At the end of a robot's forearm an open well gives access to the wrist's fixing screws and lets a cable turn down into the wrist. Once the wrist is fitted, the well needs a lid.

- Well: 41 mm bore, in a rounded arm end of 48 mm diameter with a flat rim. A slot 29 mm wide breaks into it from one side. The slot has its own lid, already fitted: 2 mm thick, lying on the level of the rim, and cut away round the well's axis to a radius of 24.2 mm.
- A 6 mm cable crosses the well, its upper side 8 mm below the rim.
- The lid keeps out dust and splashes and takes knocks from rubble; it carries no other load.
- Nothing should catch on debris.
- The rim is too narrow for screws: 3.5 mm.
- Two a year.

With a 3.5 mm rim and no load to carry, a press fit is the simplest way to hold the lid. The spigot is 41.08 mm in diameter, 0.08 mm over the bore, and grips wherever the slot doesn't interrupt it.

It reaches 6 mm down, which leaves 2 mm above the cable. I hollow it to 37 mm. The remaining 2 mm wall gives a little as it goes in, and weighs less.

The top is a plain disc, 3 mm thick and 48 mm across. That is flush with the arm's rounded end, so there is no lip to catch there, and its edge is chamfered. Toward the slot the disc stands 1 mm above the slot's lid. A 0.5 mm chamfer would leave half of that upright for debris to catch on, so the top edge has a chamfer of 1 mm, which slopes up from the level of the slot's lid.

Between the disc and the slot's lid there is a gap of 0.2 mm. Over the slot, for about 31 mm, it would let in dust and water, so a bead of neutral-cure silicone sealant closes it once the cap is in. The bead follows the whole curved edge of the slot's lid and goes down to the rim at both ends; otherwise water could creep into the slot from beside it, along the disc's chamfered lower edge. It is wiped smooth, so that nothing catches on it. To take off either lid, the bead is cut, and a new one is laid afterwards.

Everything is round, so it is turned from 6061 bar, spigot first. Aluminium takes knocks better than a thin printed lid, and against an aluminium arm the fit stays the same in heat and cold.

CAD program (build123d, mm):

```python
"""Pivot cap."""

from build123d import *

LEAD_IN = 0.5
PRESS = 0.08
SLIDER_W = 48
SLIDER_LID_T = 2  # the slot's lid; silicone sealant closes the gap between it and the cap


def spun(profile):
    """The solid of a closed (radius, z) profile."""
    return Solid.revolve(Face(Wire.make_polygon([(r, 0, z) for r, z in profile])), 360, Axis.Z)


def turned(start, outside, inside=(), edge=LEAD_IN):
    """Revolves steps (diameter, up to z) that begin at z = start, and chamfers their outer corners."""
    def flank(steps):
        return [(d / 2, z) for (d, end), begin in zip(steps, (start, *(s[1] for s in steps))) for z in (begin, end)]
    points = flank(outside) + flank(inside or ((0, outside[-1][1]),))[::-1]
    profile = []
    for before, here, after in zip(points[-1:] + points, points, points[1:] + points[:1]):
        a, b = Vector(before) - Vector(here), Vector(after) - Vector(here)
        size = min(edge, a.length / 3, b.length / 3)
        convex = here[0] > 0 and b.cross(a).Z > 0 and size > 0.1
        profile += [tuple(Vector(here) + v.normalized() * size)[:2] for v in (a, b)] if convex else [here]
    add(spun(profile))


with BuildPart() as cap:
    turned(-6, ((41 + PRESS, 0), (SLIDER_W, 3)), ((37, 0), (0, 3)))
    r, lid = SLIDER_W / 2, SLIDER_LID_T
    add(spun([(r + 1, lid - 1), (r - 2, lid + 2), (r + 1, lid + 2)]), mode=Mode.SUBTRACT)  # the top edge slopes up from the level of the slot's lid

result = cap.part
```
